Water cools a grinding chamber by running between its wall and a stainless band welded round it. Your part is the port where a hose fitting enters, one at the inlet and one at the outlet. From the chamber's axis, the wall's outside is at radius 85 and the band's outside at 93. The band is 2.28 thick and has a Ø13.3 hole for the port. The fitting has a G1/8 thread that enters 6 mm, and seals on a flat ring of 10 × 13.5 mm. Its own bore is 5, and the port must not throttle it. Working pressure is 1 bar, and each chamber is tested at 3 bar. The hose gets tugged. Plan for 3,000 a year.

The band is only 2.28 thick, about two and a half turns of a G1/8 thread, so the thread needs a body of its own. It is turned from 304 bar and welded to the band.

A collar, Ø16 and 3 high, rests on the outside and sets the depth. Below it, a Ø13 neck drops through the hole and places the boss while it is welded. The collar is flat and the band round, which leaves a gap of 0.3 at two sides for the weld to fill.

The boss is 8.5 long in all, and its neck ends 2.5 short of the chamber's wall. The way out round its end is π × 9.7 × 2.5 = 76 mm², against 20 mm² in the fitting, so it does not throttle the flow. The thread runs right through, which gives the fitting its full 6 mm. After a 0.5 chamfer the outer face is still Ø15 flat, enough for the 13.5 ring.

The model, in FreeCAD:

```python
"""Water boss. z = 0 is its outer face, 96 from the chamber's axis, and z points away from the chamber."""

import FreeCAD as App
import Part
from FreeCAD import Vector

LEAD_IN = 0.5
BOWL_D = 186
NIPPLE_AT = 96
BOSS_D = 16
BOSS_NECK_D = 13
G18 = 9.728
G18_DEEP = 8.5


def hanging(d, h):
    """A cylinder from z = 0 down."""
    return Part.makeCylinder(d / 2, h, Vector(0, 0, -h))


def rims(shape, d, z):
    """The circular edges of one diameter at one height."""
    return [
        e for e in shape.Edges
        if isinstance(e.Curve, Part.Circle)
        and abs(2 * e.Curve.Radius - d) < 0.01
        and abs(e.CenterOfMass.z - z) < 0.01
    ]


boss = hanging(BOSS_D, NIPPLE_AT - BOWL_D / 2)
boss = boss.fuse(hanging(BOSS_NECK_D, G18_DEEP)).removeSplitter()
boss = boss.makeChamfer(LEAD_IN, rims(boss, BOSS_D, 0) + rims(boss, BOSS_NECK_D, -G18_DEEP))
boss = boss.cut(Part.makeCylinder(G18 / 2, G18_DEEP + 2, Vector(0, 0, -G18_DEEP - 1)))  # G1/8 port

result = boss
Part.show(result)
```
